A robot's body hangs from its trolleys on threaded rods, and each rod must turn freely as the trolley follows a curve. We need the piece that joins rod and bearing, 100 a year.

Heights count from the top face of the thrust bearing.

1. Bearing: 51104, 20 mm bore, 35 mm outside, 10 mm high. It lies on a steel block 25 mm high, so the block's underside is at -35 mm.
2. The block has a bronze-lined bore of 20 mm.
3. Rod: M16, coming up from below, with a thin M16 nut above to lock it.
4. Load: 1 kN downward. It must not lift out if the body is pushed up.
5. Motion: up to 30 degrees each way, slowly.
6. The piece must be held still from the side while the nut is tightened.

I turn it from C45 as a headed bush with an M16 thread right through, and zinc plate it.

The head is 34 mm across and 12 mm high, which backs nearly all of the bearing's 35 mm washer. The rod's nut bears on top of it, so the load passes from nut to head to bearing. The thin stem only guides. It is 19.97 mm in diameter, for a running fit in the bronze.

Below the block, a groove 19 mm in diameter takes a circlip 0.5 mm under the block's face. That stops the bush lifting without clamping it. The wall there is only 1.5 mm, but even if the thread did pull on it, 1 kN over 82 mm² is 12 MPa.

A 4 mm hole, 5 mm deep in the head's side, takes a pin spanner and leaves the bearing's face whole. Stem, groove and thread are made in one chucking, so they run true.

CAD program (build123d, mm):

```python
"""Swivel bush."""

from functools import cache
from build123d import *

UP = (0, 0, 1)
RIGHT = (1, 0, 0)
BACK = (0, 1, 0)
CIRCLIP = {12: (11.5, 1, 1.7), 14: (13.4, 1, 2.1), 20: (19, 1.2, 2.6)}  # DIN 471 by shaft: groove, thickness, width
T = 1.5
ROD_D = 16
BLOCK_H = 25
THRUST_H = 10
SWIVEL_D = 20
SWIVEL_HEAD = 12
SWIVEL_COLLAR, SWIVEL_PIN = 34, (4, 5)  # the head's diameter, and its hole for a pin spanner


def on(point, axis=UP, x_dir=None):
    """A place at point, with z along axis."""
    return Plane(point, x_dir or (BACK if abs(Vector(axis).X) > 0.5 else RIGHT), axis).location


def holes(d, axis, points, depth=2 * T):
    with Locations(*[on(p, axis) for p in points]):
        Hole(d / 2, depth)


def outline(points, radius=0):
    """A flat face through points, its corners rounded."""
    with BuildSketch() as face:
        with BuildLine():
            FilletPolyline(*points, radius=radius, close=True) if radius else Polyline(*points, close=True)
        make_face()
    return face.sketch


def turned(*profile, mode=Mode.ADD):
    """Revolves (radius, z) points about z."""
    revolve(Plane.XZ * outline(profile), Axis.Z, mode=mode)


def circlip_groove(shaft, z):
    groove, thick, _ = CIRCLIP[shaft]
    turned((groove / 2, z), (shaft, z), (shaft, z + thick + 0.1), (groove / 2, z + thick + 0.1), mode=Mode.SUBTRACT)


SWIVEL_GROOVE = -THRUST_H - BLOCK_H - 0.5 - CIRCLIP[SWIVEL_D][1] - 0.1


@cache
def make_swivel_bush():
    """Tapped for the rod, whose lock nut bears on the solid head; the head lies on the thrust bearing at z = 0, and a circlip keeps it from lifting."""
    r, rim, foot = SWIVEL_D / 2 - 0.015, SWIVEL_COLLAR / 2, SWIVEL_GROOVE - 2.5
    with BuildPart() as bush:
        turned((ROD_D / 2, foot), (r - 0.5, foot), (r, foot + 0.5), (r, 0), (rim, 0), (rim, SWIVEL_HEAD - 1), (rim - 1, SWIVEL_HEAD), (ROD_D / 2, SWIVEL_HEAD))
        circlip_groove(SWIVEL_D, SWIVEL_GROOVE)
        holes(SWIVEL_PIN[0], RIGHT, [(rim, 0, SWIVEL_HEAD / 2)], SWIVEL_PIN[1])
    return bush.part


result = make_swivel_bush()
```
